Feet for the ends of a drone's two landing skids. The datum is the cut end of the skid tube, on its axis.

- The tube is carbon fibre, 20 mm outside and 18 mm inside, and open at the end.
- The aircraft stands on these feet alone. The joint in the middle of each skid has a radius of 12.25 mm about the same axis and shouldn't touch level ground first.
- Hard landing: 70 N on each foot, on concrete, gravel or a car roof, which it mustn't scratch.
- It has to stay on when the aircraft is dragged sideways or pulled out of a case, yet a customer can replace it by hand.
- Water, sunlight and frost to -10 °C.
- 80,000 a year.

A foot that grips, spares a car roof and can be changed by hand points to a stretched rubber cap. EPDM stands sun, water and frost; it is pressed in a shut mould.

The bore is 19 mm on a 20 mm tube, a stretch of 5%, and grips over 23 mm. With a modulus of 4 MPa and a friction of 0.5 it holds about 40 N, or about 26 N if the bore is moulded 0.3 mm too wide, and still comes off by hand with a twist, so no glue or screw is needed. A stretch of 2%, from a 19.6 mm bore in a foot of 25 mm, would hold only about 11 N and lose most of that to the same moulding error, so the foot could stay behind in the case. A 3 mm end wall closes the tube and covers its cut edge.

The outside is 27 mm in diameter and swells to 27.7 mm on the tube, which puts the tube's axis about 13.85 mm above the ground and the skid's joint 1.6 mm clear. At 70 N the rubber gives about 0.6 mm and the skid bends by another 0.2 mm, so in a hard landing on level ground the joint itself stays 0.8 mm clear. A foot of 25 mm with the looser bore would leave 0.4 mm against 0.7 mm of give: the joint would touch, some 0.3 mm too low, and could scratch a car roof. A car roof isn't level: with a crown of 4 m radius it rises about 2.7 mm between the two feet of a skid, so there the joint still touches. The joint's designer is therefore asked for a strip of rubber, 46 x 10 mm and 1 mm thick, bonded to its underside, which puts only rubber on the roof. The strip is 0.6 mm clear of level ground while the feet are unloaded and about 0.3 mm once each carries its 20 N of the aircraft; in a hard landing it touches too. The outside keeps its full size along the first 12 mm of the tube and then tapers to 23 mm, where the wall is 2 mm, so that the edge doesn't catch. A 2 mm radius rounds the end.

The model, in CadQuery:

```python
"""Skid cap. z = 0 is the skid's end."""

import cadquery as cq

FOOT_R = 13.5  # keeps the skid's joint off level ground
SKID_D = 20
FOOT_LENGTH, FOOT_END = 26, 3

length = FOOT_LENGTH - FOOT_END
# The bore is 1 mm tight on the tube
bore_r = SKID_D / 2 - 0.5

cap = (
    cq.Workplane("XZ")
    .polyline([
        (0, FOOT_END),
        (FOOT_R, FOOT_END),
        (FOOT_R, -12),
        (FOOT_R - 2, -length),
        (bore_r, -length),
        (bore_r, 0),
        (0, 0),
    ])
    .close()
    .revolve(360, (0, 0, 0), (0, 1, 0))
    .faces(">Z")
    .edges("%CIRCLE")
    .fillet(2)
)

result = cap
```
